The upright front of a robot's hood has a service window behind which switches are wired. Design its cover, which also carries the hand control's cable.

Datum: middle of the window's lower edge, seen from in front, right positive.

- Window: 130 mm high, 470 mm wide at the bottom and 236 mm at the top.
- The hood's front runs from 21 mm below the datum to 155 mm above it, with sides that slope like the window's.
- M4 threads in the hood at (±215, -9) and (±100, 139).
- A cable gland with an M12 neck at (-40, 104).
- Two cord cleats at (30, 42) and (190, 42), each held by one M4 screw put in from the front.
- A tug of 100 N on the cable must not loosen anything.

20 a year, indoors.

The cover follows the window's shape with a lap of 16 mm all round, which leaves room for the hood's screws and stays inside the hood's front. It is flat 2 mm 5052 sheet, laser cut and anodised. It is too long for the tumbler, so its edges are broken by 0.3 mm with a brush.

Four 4.5 mm holes match the hood's threads, and a 12.5 mm hole takes the gland. A 2 mm sheet holds barely three turns of M4, so the two cleat holes are 5.4 mm, for clinch nuts pressed in from behind. The cleats can then be screwed on from the front with nobody holding a nut. With gland and cleats on the same plate, the stored cable comes away with the cover.

CAD program (OpenSCAD, mm):

```openscad
// Hatch. X runs to the right and Y upward as in the brief, but Y counts from 326 below its datum. Z runs forward from the hood's front.

$fn = 192;
eps = 0.4;

CLEAR_4 = 4.5;
CLEAR_12 = 12.5;
EDGE_BREAK = 0.3;  // the outline's edges are brushed off so far
CLINCH_HOLE = 5.4;
SHEET = 2;
WINDOW = [326, 456];  // Y of the window's lower and upper edges
WINDOW_WIDTHS = [470, 236];  // its widths there
WINDOW_RADIUS = 8;
HATCH_LAP = 16;
HATCH_SCREWS = [[215, 317], [100, 465]];  // X and Y of the screws
GLAND_AT = [-40, 430];
CLEATS_AT = [30, 190];
CLEAT_HEIGHT = 368;

module drill(d) {
    translate([0, 0, -eps])
        cylinder(h = SHEET + 2 * eps, d = d);
}

// A disc with both edges broken.
module corner_disc(r, edge_break) {
    cylinder(h = SHEET, r = r - edge_break);
    translate([0, 0, edge_break])
        cylinder(h = SHEET - 2 * edge_break, r = r);
}

module hatch_screws() {
    for (at = HATCH_SCREWS, side = [-1, 1])
        translate([side * at[0], at[1], 0])
            children();
}

module cleat_places() {
    for (x = CLEATS_AT)
        translate([x, CLEAT_HEIGHT, 0])
            children();
}

module window_plate(lap, edge_break) {
    // angle between the window's lower edge and its sloping sides
    slope = atan2(WINDOW[1] - WINDOW[0], (WINDOW_WIDTHS[0] - WINDOW_WIDTHS[1]) / 2);
    // centres of the corner arcs on the right
    centres = [
        [WINDOW_WIDTHS[0] / 2 - WINDOW_RADIUS / tan(slope / 2), WINDOW[0] + WINDOW_RADIUS],
        [WINDOW_WIDTHS[1] / 2 - WINDOW_RADIUS * tan(slope / 2), WINDOW[1] - WINDOW_RADIUS]
    ];
    hull()
        for (c = centres, side = [-1, 1])
            translate([side * c[0], c[1], 0])
                corner_disc(WINDOW_RADIUS + lap, edge_break);
}

module hatch_holes() {
    cleat_places() drill(CLINCH_HOLE);
}

module hatch() {
    difference() {
        window_plate(HATCH_LAP, EDGE_BREAK);
        hatch_screws() drill(CLEAR_4);
        translate(GLAND_AT) drill(CLEAR_12);
        hatch_holes();
    }
}

hatch();
```
